- Fixed half of a hinge; two of them carry the drop-down cover of a steel switch box.
- Measured from the pin's axis: the box's bottom wall has its underside 4.1 mm above and its front edge 3.8 mm behind. The wall has a 5.2 mm hole 14.8 mm behind the axis, on the hinge's centre line.
- The pin is 4 mm, with 40 mm between its heads.
- The cover's own knuckle is 17.2 mm wide, centred, and turns within a radius of 3.8 mm.
- The cover weighs about 1.5 kg. A hard pull on its handle can put 250 N on one hinge, in any direction across the pin.
- Indoor use, opened for fuse changes.
- The hinge earths the cover through the pin, so its bore stays free of paint.
- 4,000 a year.

A rolled knuckle needs no separate barrel, so I cut a flat blank from 2 mm DC01 and curl its end through 285° round a 4.2 mm bore. That sheet thickness makes up the 4.1 mm from the axis to the wall: 2.1 of bore radius and 2 of steel. The leaf then lies flat on the wall with no joggle.

It is 40 mm wide to suit the pin. An 18 mm gap in the middle takes the cover's knuckle with 0.4 mm at each side and leaves two knuckles of 11 mm. At worst the 250 N pulls the knuckles off the wall, square to a line from the axis to the end of the gap, 4.5 mm back and 3.1 mm up. With that lever of 5.5 mm, those 22 mm see about 93 MPa, within the 140 MPa that I allow for DC01's yield.

The flat runs 28 mm back from the axis. One rivet through a 5.2 mm hole locates it, and welds along both sides, from the wall's front edge back, then hold it and keep the bending away from that hole. Tumbling takes off the burrs before paint, and a rod through both knuckles then keeps the paint out of the bore.

The part in build123d (millimetres):

```python
"""Hinge leaf. About its pin."""

from build123d import *

T = 1.5
DEPTH = 165  # the wall's front edge, from the same datum as HINGE_Y and HINGE_RIVET_Y
CURL = 285
HINGE_W = 40
KNUCKLE_W = 18
HINGE_T = 2
HINGE_PIN = 4
HINGE_BORE = 4.2
HINGE_Y = DEPTH + T + HINGE_PIN / 2 + 0.3
HINGE_RIVET_Y = 154


def curl(r, t, start, sweep):
    """An arc of a ring about the origin: the section of the knuckles."""
    with BuildSketch() as section:
        with BuildLine():
            CenterArc((0, 0), r + t / 2, start, sweep)
        trace(line_width=t)
    return section.sketch


with BuildPart() as leaf:
    with BuildSketch(Plane.YZ):
        add(curl(HINGE_BORE / 2, HINGE_T, 90, -CURL))
        with Locations((0, HINGE_BORE / 2)):
            Rectangle(28, HINGE_T, align=(Align.MAX, Align.MIN))
    extrude(amount=HINGE_W / 2, both=True)
    Box(KNUCKLE_W, 9, 9, mode=Mode.SUBTRACT)
    with Locations((0, HINGE_RIVET_Y - HINGE_Y)):
        Hole(5.2 / 2)

result = leaf.part
```
